- Carries the name and electrical ratings of a small vacuum pump, readable from the side for the pump's whole life.
- Heights are from the lower edge of the boiler shell, angles from the foreline, seen from above.
- Shell: upright stainless tube, 88.9 mm outside, wall 1.3 mm at this place.
- Holes in the shell for two 3 mm rivets, 2.4 mm grip: both 17.5 mm up, one 1° anticlockwise and one 151° clockwise.
- Terminal bracket: stands on the shell opposite the foreline. Its sides are 17 mm from the centre plane and begin 30 mm up.
- A heater sits behind the shell, so the surface may come near 250 °C. Room air outside.
- Quantity: 400 a year.

With a heater just behind the shell, a glued or plastic label wouldn't last. The plate is 5052 aluminium, laser cut and rolled to the shell's 44.45 mm radius. This grade is soft enough to roll without cracking.

At 1 mm thick, plate and shell together make 2.3 mm, which suits the 2.4 mm grip of the rivets. Their 3.1 mm holes lie at half height, 152° apart. Hot, the aluminium outgrows the steel between them by 6.5×10⁻⁶ × 230 × 119 = 0.2 mm. Thin sheet takes that as a bow of about 0.1 mm.

The plate is 33 mm high and wraps 164° round the shell, which leaves about 115 mm between the rivet heads for the text. It begins 1 mm above the shell's edge, so it doesn't catch when the pump is set down. Its top, at 34 mm, is higher than the lower edge of the terminal bracket's sides. The plate therefore ends 0.6 mm short of the bracket.

A blank plate would carry neither the name nor the ratings. "Air-cooled oil diffusion pump, 2 inch" and "115 V, 350 W" are therefore laser engraved at its middle, 0.1 mm deep in the flat blank, with capitals about 3 mm high. There is no ink to burn off. On one line, in the font drawn, the name would be about 75 mm long and reach 56° round the shell to either side. Split in two, its longer line is about 46.5 mm and reaches 31°, so it can be read from one place.

The model, in build123d:

```python
"""Nameplate. z = 0 is its own lower edge, 1 mm above the shell's.
Angles run anticlockwise from its end beside the terminal bracket, which lies 157° clockwise from the foreline."""

from build123d import *

THIN = 1
SHELL_D = 88.9
NAME_H = 33
NAME_SPAN = 164
RIVET_SPAN = 152
RIVET_HOLE = 3.1
LINES = ["Air-cooled oil", "diffusion pump, 2 inch", "115 V, 350 W"]
LINE_PITCH = 6
FONT_SIZE = 4.2  # makes capitals about 3 high
ENGRAVED = 0.1


def section(points):
    """Half section through (radius, z) points, to be revolved."""
    with BuildSketch(Plane.XZ) as sketch:
        with BuildLine():
            Polyline(*points, close=True)
        make_face()
    return sketch.sketch


def disc(d, z0, z1, mode=Mode.ADD):
    with Locations((0, 0, (z0 + z1) / 2)):
        Cylinder(d / 2, abs(z1 - z0), mode=mode)


def bore(d, z0, z1):
    disc(d, z0, z1, Mode.SUBTRACT)


def radial(angle, z, r=0):
    """A place whose z axis points away from the pump's axis."""
    return Rot(0, 0, angle) * Pos(r, 0, z) * Rot(0, 90, 0)


r = SHELL_D / 2
with BuildPart() as letters:  # projected from straight in front, so that they look even from there
    with BuildSketch(Plane(radial(NAME_SPAN / 2, NAME_H / 2) * Rot(0, 0, 90))):
        for i, line in enumerate(LINES):
            with Locations((0, (1 - i) * LINE_PITCH)):
                Text(line, FONT_SIZE)
    extrude(amount=SHELL_D)
    bore(2 * (r + THIN - ENGRAVED), 0, NAME_H)  # they end at the floor of the engraving
with BuildPart() as p:
    revolve(section([(r, 0), (r + THIN, 0), (r + THIN, NAME_H), (r, NAME_H)]), revolution_arc=NAME_SPAN)
    with Locations(*[radial((NAME_SPAN + side * RIVET_SPAN) / 2, NAME_H / 2) for side in (-1, 1)]):
        bore(RIVET_HOLE, 0, SHELL_D)
    add(letters.part, mode=Mode.SUBTRACT)

result = p.part
```
